This beam joins the heads of the first two posts in a car wash tunnel.

- Datum: the middle of the lane, at the top of the posts. The posts stand at x = ±1,525.
- Each head offers four upright M12 bolts, 220 mm apart across the lane and 80 mm along it. The outer pairs also clamp a channel on top of the beam.
- A spray unit of about 35 kg hangs ahead of the beam on two level M12 bolts that pass right through it, at x = ±435 and height 125.
- A lamp is screwed to the front face with M6 at x = ±550, height 28. A foam generator is screwed to the rear face with M6 at x = ±55, height 75.
- Spray and shampoo all day, outdoors.
- 120 needed each year.

The fittings set the height: screws at 28 mm and bolts at 125 mm above the posts must both meet flat wall. A 150 × 150 box does that, and its width takes the bolts 80 mm apart. Strength is no issue: 35 kg at mid-span gives 343 N × 3.05 m / 4 = 262 N·m, under 3 MPa with 4 mm walls.

The S235 tube is sawn to 3,500 mm, which leaves 115 mm beyond the outermost bolts. It is galvanised and powder-coated after welding.

Long M12 bolts would squeeze a hollow section flat. Their holes, eight upright and two level, are therefore 20.25 mm through both walls, to take welded spacer tubes of 20 mm that carry the clamping force.

Lamp and foam generator need only M6. They get 9 mm holes for rivet nuts, each through one wall.

The model, in FreeCAD:

```python
"""Front beam. x runs across the lane, y from the front face to the rear one, z up; the origin is in the middle of the beam, 75 mm above the top of the posts."""

import FreeCAD as App
import Part
from FreeCAD import Vector

Y, Z = Vector(0, 1, 0), Vector(0, 0, 1)
RIVET_NUT = 9
POST = 150
POST_WALL = 4
POST_X = 1525
POST_H = 2950
CAP_BOLTS = (220, 80)
BEAM_L = 3500
SLEEVES = {12: (20, 3), 14: (22, 3.5), 16: (25, 4)}  # by bolt: tube and wall; welded in and ground flush, where a bolt passes through a hollow section
SLEEVE_HOLE = {bolt: d + 0.25 for bolt, (d, _) in SLEEVES.items()}
LIGHT_SCREWS = 550
LIGHT_Z = 28
SPRAY_H = 1070
SPRAY_TOP_Z = 3180
SPRAY_BOLTS = (100, 970)
SPRAY_BOLT_Y = 105
FOAMER_SCREWS = (-55, 55)


def holes(d, way, length, points):
    """Holes along way, each with its middle at a point."""
    return [Part.makeCylinder(d / 2, length, Vector(*p) - way * (length / 2), way) for p in points]


def rounded_bar(w, h, r, start, end):
    """Solid bar along x with its long edges rounded."""
    bar = Part.makeBox(end - start, w, h, Vector(start, -w / 2, -h / 2))
    return bar.makeFillet(r, [e for e in bar.Edges if e.BoundBox.XLength > 1])


def box_tube(w, h, wall, start, end):
    """Hollow section, EN 10219, along x; w is the level side."""
    outside = rounded_bar(w, h, 2 * wall, start, end)
    inside = rounded_bar(w - 2 * wall, h - 2 * wall, wall, start, end)
    return outside.cut(inside)


def pattern(w, h):
    return [(a * w / 2, b * h / 2) for a in (-1, 1) for b in (-1, 1)]


def cap_bolts():
    return [(s * POST_X + x, y, 0) for s in (-1, 1) for x, y in pattern(*CAP_BOLTS)]


def spray_bolts():
    return [(z - SPRAY_H / 2, 0, SPRAY_TOP_Z - SPRAY_BOLT_Y - POST_H - POST / 2) for z in SPRAY_BOLTS]


def light_screws():
    return [(s * LIGHT_SCREWS, -POST / 2, LIGHT_Z - POST / 2) for s in (-1, 1)]


def foamer_screws():
    return [(x, POST / 2, 0) for x in FOAMER_SCREWS]


nuts = light_screws() + foamer_screws()

piece = box_tube(POST, POST, POST_WALL, -BEAM_L / 2, BEAM_L / 2)
piece = piece.cut(
    holes(SLEEVE_HOLE[12], Z, 2 * POST, cap_bolts())
    + holes(SLEEVE_HOLE[12], Y, 2 * POST, spray_bolts())
    + holes(RIVET_NUT, Y, 20, nuts)
)

result = piece
Part.show(result)
```
